At each end of a motor's stator, coils of different phases lie in two rings, one inside the other. Keep them apart electrically; the bus is 320 V and the copper may reach 140 °C.

Heights count from the end of the core, angles from a point midway between two outer coils. The inner ring fills radius 15.2 to 20.6 and height 5.75 to 10.5, but for three gaps of 8 degrees. The three outer coils reach out to 23.6, from height 2.7 to 10.5. Their middles are at 60, 180 and 300 degrees, and each spans 55 degrees either way.

Two inner coil sides rise from the core behind each outer coil, 15 degrees either side of its middle. The outer coil's own wires cross inward between 35.5 and 54.5 degrees from its middle, below height 5.5. Separate film pads, 0.25 thick, part them from the inner ring above. The heads are pressed to shape round your part, then varnished. 10,000 a year.

A strip of film rolled between the rings does the job. It is 0.25 polyester (PET) of a class F grade, die-cut flat and rolled to an inner radius of 20.6, so it lies on the inner coils.

The strip is 5 wide, from height 5.5 to 10.5, and covers the full height at which the two rings face each other.

Below that, inner coil sides still pass behind the outer coils. Three tabs reach down 2.8 there, to height 2.7, where the outer coils begin. Each tab spans 33 degrees either way from an outer coil's middle. That covers the sides rising at 15 degrees, and stops 2.5 degrees short of the wires that cross inward.

The strip stays open by 2 degrees, so its ends never overlap and thicken. This seam lies at zero, in the 10 degree space between two outer coils, where no outer copper faces it.

CAD program (FreeCAD, mm):

```python
"""Phase separator. z = 0 is the strip's lower edge, 5.5 above the end of the core; the tabs reach down from it."""

import FreeCAD as App
import Part
from FreeCAD import Vector

FILM_T = 0.25
END_TURN, END_TURN_GAP, TIER_STEP = 10.5, 2.7, 5.5   # heights from the end of the core: top of both rings, foot of the outer coils, lower edge of the strip
INNER_TIER = (15.2, 20.6)
SEPARATOR_TABS, TAB_ARC = (60, 180, 300), 66   # from the seam; they reach down where inner coils rise beside outer ones
SEAM = 2                        # degrees left open in a rolled strip; the seam lies between two outer coils
SEPARATOR = (INNER_TIER[1], END_TURN - TIER_STEP)       # inner radius, width
TAB_H = TIER_STEP - END_TURN_GAP


def sector(radius, z, height, start, arc):
    wedge = Part.makeCylinder(radius, height, Vector(0, 0, z), Vector(0, 0, 1), arc)
    return wedge.rotated(Vector(0, 0, 0), Vector(0, 0, 1), start)


def rolled_strip(radius, width, tabs):
    # full height all round, then cut away below z = 0 between the tabs
    strip = sector(radius + FILM_T, -TAB_H, TAB_H + width, SEAM / 2, 360 - SEAM)
    strip = strip.cut(Part.makeCylinder(radius, TAB_H + width + 2, Vector(0, 0, -TAB_H - 1)))
    for tab, following in zip(tabs, tabs[1:] + (tabs[0] + 360,)):
        strip = strip.cut(sector(radius + FILM_T + 1, -TAB_H - 1, TAB_H + 1,
                                 tab + TAB_ARC / 2, following - tab - TAB_ARC))
    return strip


result = rolled_strip(*SEPARATOR, SEPARATOR_TABS)
Part.show(result)
```
